At each end of a servomotor's rotor we want a disc that closes the pack of steel sheets and gives metal to drill away when the rotor is balanced. The rotor weighs about 14 kg and turns at 3,000 rpm.

The disc sits on a ground steel seat of 48.04 and must stay tight at about 95 °C. On its outer side bears a shaft collar 56 across, or a nut 58 across; on its inner side, the sheets. Magnets lie round the sheets between 101 and 108 diameter, and their ends face the disc. It should block them lengthwise without drawing off their flux. Tape over the magnets brings the rotor to 108.8, inside a stator bore of 110. There are 6 mm for the disc along the shaft.

Two a motor make 3,000 a year.

Steel would short the magnets' flux round their ends, so the disc is aluminium, 6061-T6. It also drills easily. It is a plain ring, turned from thick-walled tube, parted off and faced.

Aluminium grows more than the steel seat, by about 11.5e-6 × 48 × 75 = 0.04 when warm. I bore it 47.95, which is 0.09 tight cold and still 0.05 tight at running heat. The stretch at the bore stays below 0.09/48 × 70,000 = 131 MPa, well within the alloy.

The outside is 106. Inside its chamfer the flat covers 2 of the magnets' 3.5 height, so they can't walk out, and the disc stays below the tape and 2 mm clear of the stator. All 6 mm of thickness are used, for balancing metal near the rim. Half-millimetre chamfers on all edges let it start on the seat from either side.

CAD program (FreeCAD, mm):

```python
"""Balancing plate."""

import FreeCAD as App
import Part
from FreeCAD import Vector

PRESS_FIT = 0.04  # the seat is ground so much over 48, to centre the steel sheets
PLATE_FIT = 0.09  # the aluminium balancing plates lose 0.04 of it at running heat
EDGE = 0.5  # lead-in chamfers
SEAT_D = 48
PLATE_D, PLATE_T = 106, 6
PLATE_BORE = SEAT_D + PRESS_FIT - PLATE_FIT

plate = Part.makeCylinder(PLATE_D / 2, PLATE_T)
bore = Part.makeCylinder(PLATE_BORE / 2, PLATE_T + 2, Vector(0, 0, -1))
plate = plate.cut(bore)

rims = [e for e in plate.Edges if isinstance(e.Curve, Part.Circle)]
result = plate.makeChamfer(EDGE, rims)
Part.show(result)
```
